This piece joins a robot joint's gear to the next link and carries up to 233 Nm of torque and a steady 118 Nm of tilting; 12,000 are needed a year. Measured outward from the gear's face, it centres a Ø85 mm toothed ring held by twelve M4 cap screws on Ø76, holds a Ø32 × 4 mm shaft seal at 0 to 4 mm and a pressed Ø18.6 mm tube from 4 to 11 mm, and turns inside a Ø110 housing bore that ends at 5.7 mm. At 12.5 mm its rim meets the next link, whose face stands back to 12.7 mm so that only flanks bear. That face has eighteen V pockets with 30° flanks, 6 mm wide at 12.5 mm except for one of 10 mm, out to Ø92.4, and a split clamp with 30° jaws grips both links' rims there.

Gear screws, clamp and teeth all load small areas, so I choose 7075-T6. It is turned from both sides, and the teeth are milled.

The main disc is 6.5 mm thick and Ø109.2, which leaves 0.4 mm all round in the housing. A collar 2.5 mm high centres the toothed ring. At 233 Nm each of the twelve screws passes on 233 ÷ 0.038 ÷ 12 = 510 N. Their 4 mm heads lie in a recess 6 mm deep, clear of the next link.

The rim ends in a Ø92.4 lip with a 30° back for the clamp. Eighteen teeth 1.2 mm high fit the pockets. The wide one only sets the angle, so seventeen carry about 310 N each.

Behind the seal the disc leaves just 2.5 mm for the tube. A Ø38 boss lengthens that seat to 7 mm.

The model, in CadQuery:

```python
"""Large output flange. The origin is the joint's centre: the gear's face lies at z = -57, and outward is -z."""

import math
import cadquery as cq

LEAD_IN = 0.5
PILOT_PLAY = 0.01
CLEAR = {2: 2.2, 2.5: 2.7, 3: 3.4, 4: 4.5, 5: 5.3, 6: 6.6, 8: 8.5}
mouth, band = -63.5, 12
# Size 25 gear
gear_r, gear_screw, gear_screws, inner_circle_r = 55, 4, 12, 38
flange_floor, tube_end, ring, ring_r = -63.5, -68, (-57, -47), 42.5
nose_seal = (24, 32, 4)
tube_r = 9.3
HUB_PLAY = 0.4
TUBE_BOSS_R = 19
LIP_R = 46.2
NECK_R = 43.8
LIP_T = 2.5
FLANK = 30
FLANK_FILLET, NECK_FILLET = 1.1, 1.4


def tan(degrees):
    return math.tan(math.radians(degrees))


def polar(r, degrees, z=0):
    return r * math.cos(math.radians(degrees)), r * math.sin(math.radians(degrees)), z


LIP_ROOT = LIP_T + (LIP_R - NECK_R) * tan(FLANK)
NECK = band / 2
TEETH = 18
TOOTH_BORE_R = 41.7
TOOTH_HALF = 3
TOOTH_HIGH = 1.2
KEY_TOOTH = 1.5
PORT_BORE_R = 37

hub_r, pilot_r, face, floor = gear_r - HUB_PLAY, ring_r + PILOT_PLAY, ring[0], flange_floor
seal_r, seal_floor = nose_seal[1] / 2, face - nose_seal[2]
seam = mouth - NECK

# A clamp lip from its face to the root of the shoulder behind it
lip = [(LIP_R, seam), (LIP_R, seam + LIP_T), (NECK_R, seam + LIP_ROOT), (NECK_R, seam + NECK)]

# Outside from the seam inward, and inside back again
profile = [
    *lip,
    (hub_r, floor), (hub_r, face - LEAD_IN), (hub_r - LEAD_IN, face), (pilot_r + 3, face), (pilot_r + 3, face + 2.5),
    (pilot_r + LEAD_IN, face + 2.5), (pilot_r, face + 2.5 - LEAD_IN), (pilot_r, face),
    (seal_r + LEAD_IN, face), (seal_r, face - LEAD_IN), (seal_r, seal_floor),
    (tube_r, seal_floor), (tube_r, tube_end + 0.3), (tube_r + 0.3, tube_end),
    (TUBE_BOSS_R, tube_end), (TUBE_BOSS_R, floor), (TOOTH_BORE_R, floor), (TOOTH_BORE_R, seam),
]
section = (
    cq.Sketch()
    .polygon([*profile, profile[0]])
    .vertices(cq.selectors.NearestToPointSelector((*lip[2], 0)))
    .fillet(FLANK_FILLET)
    .reset()
    .vertices(cq.selectors.NearestToPointSelector((*lip[3], 0)))
    .fillet(NECK_FILLET)
    .reset()
)
part = cq.Workplane("XZ").placeSketch(section).revolve(360, (0, 0, 0), (0, 1, 0))

# Gear screws
screw_holes = (
    cq.Workplane("XY", origin=(0, 0, floor))
    .polarArray(inner_circle_r, 180 / gear_screws, 360, gear_screws)
    .circle(CLEAR[gear_screw] / 2)
    .extrude(face - floor)
)
part = part.cut(screw_holes)

# Teeth on the lip's face: the first one is wider and clocks the seam
tooth_ring = cq.Workplane("XY", origin=(0, 0, seam - 2)).circle(LIP_R).circle(TOOTH_BORE_R).extrude(3)
for k in range(TEETH):
    angle = k * 360 / TEETH
    root = TOOTH_HALF + (KEY_TOOTH if k == 0 else 0)
    tip = root - TOOTH_HIGH / tan(FLANK)
    tooth = (
        cq.Workplane(cq.Plane(origin=polar(PORT_BORE_R, angle, seam), xDir=polar(1, angle + 90), normal=polar(1, angle)))
        .polyline([(-root, 0), (-tip, -TOOTH_HIGH), (tip, -TOOTH_HIGH), (root, 0)])
        .close()
        .extrude(12)
        .intersect(tooth_ring)
    )
    part = part.union(tooth)

result = part
```
